- Backs the soft safety edge across each end of a driverless carrier and holds it to the end wall.
- Wall: 1.5 mm painted sheet, outer face bowed at R800. Its tighter corners begin 238 mm from the middle.
- Datum: the middle of the bow, and the rail's centre line, 38 mm above the floor.
- Wall holes on that line: 4 mm ones at 0, ±100 and ±195 across, for M3 screws put in from inside, and a 7 mm one at +30 for the edge's lead.
- Safety edge: rubber, glued on, with a slot 16.2 high and 3 deep in its back for the rail.
- It gets pushed, and now and then dragged sideways.
- Needed: 400 a year.

Rubber can't hold screws, so the rail has to carry the threads. The slot allows 3 mm of thickness, and an M3 thread finds six turns in that. The screws come from inside the wall, and nothing shows or catches outside.

The strip is 16 high, 0.2 less than the slot. I cut it by laser from galvanised sheet, with its holes, roll it and tap the five M3 threads. It needs no paint behind the rubber.

I end it 15.5° either side of the middle, about 214 mm out. That is about 19 past the last screw but short of the corners, so the whole rail has a single radius. It goes through the rolls in one setting and lies flat against the R800 wall. The 7 mm hole at +30 lets the safety edge's lead pass straight into the wall.

The part in CadQuery (millimetres):

```python
"""Bumper rail, drawn in place on one end of the carrier, here called the control end.

The origin is the middle of the carrier, at the height of the rail's centre line, with z up.
The middle of the bow, on the wall's outer face, is at y = -425.
"""

import math
import cadquery as cq

SHEET = 3.04


def polar(radius, angle):
    return radius * math.cos(math.radians(angle)), radius * math.sin(math.radians(angle))


HALF_L, BOW_R = 425, 800
BOW_Y = BOW_R - HALF_L  # centre of the control end's bow
BUMPER_RAIL_H = 16
BUMPER_RAIL_ANGLE = 15.5
BUMPER_SCREW_X, BUMPER_LEAD_X, BUMPER_LEAD_D = (-195, -100, 0, 100, 195), 30, 7


def on_bow(x, z, depth=0):
    """A place on the control end's wall, z outward and y up, so far under the outer face."""
    sine = x / BOW_R
    cosine = math.sqrt(1 - sine ** 2)
    return cq.Plane(
        origin=((BOW_R - depth) * sine, BOW_Y - (BOW_R - depth) * cosine, z),
        xDir=(cosine, sine, 0),
        normal=(sine, -cosine, 0),
    )


def drill(body, places, d, depth):
    """Holes down from each place."""
    for place in places:
        body = body.cut(cq.Workplane(place).circle(d / 2).extrude(-depth))
    return body


def bumper_rail_band():
    """The strip on the outside of the bow, between two rays from the bow's centre."""
    start, end = -90 - BUMPER_RAIL_ANGLE, -90 + BUMPER_RAIL_ANGLE
    outer_r = BOW_R + SHEET
    return (
        cq.Workplane("XY", origin=(0, BOW_Y, 0))
        .moveTo(*polar(outer_r, start))
        .threePointArc((0, -outer_r), polar(outer_r, end))
        .lineTo(*polar(BOW_R, end))
        .threePointArc((0, -BOW_R), polar(BOW_R, start))
        .close()
    )


part = bumper_rail_band().extrude(BUMPER_RAIL_H / 2, both=True)
part = drill(part, [on_bow(x, 0, -2 * SHEET) for x in BUMPER_SCREW_X], 3, 3 * SHEET)
part = drill(part, [on_bow(BUMPER_LEAD_X, 0, -2 * SHEET)], BUMPER_LEAD_D, 3 * SHEET)

result = part
```
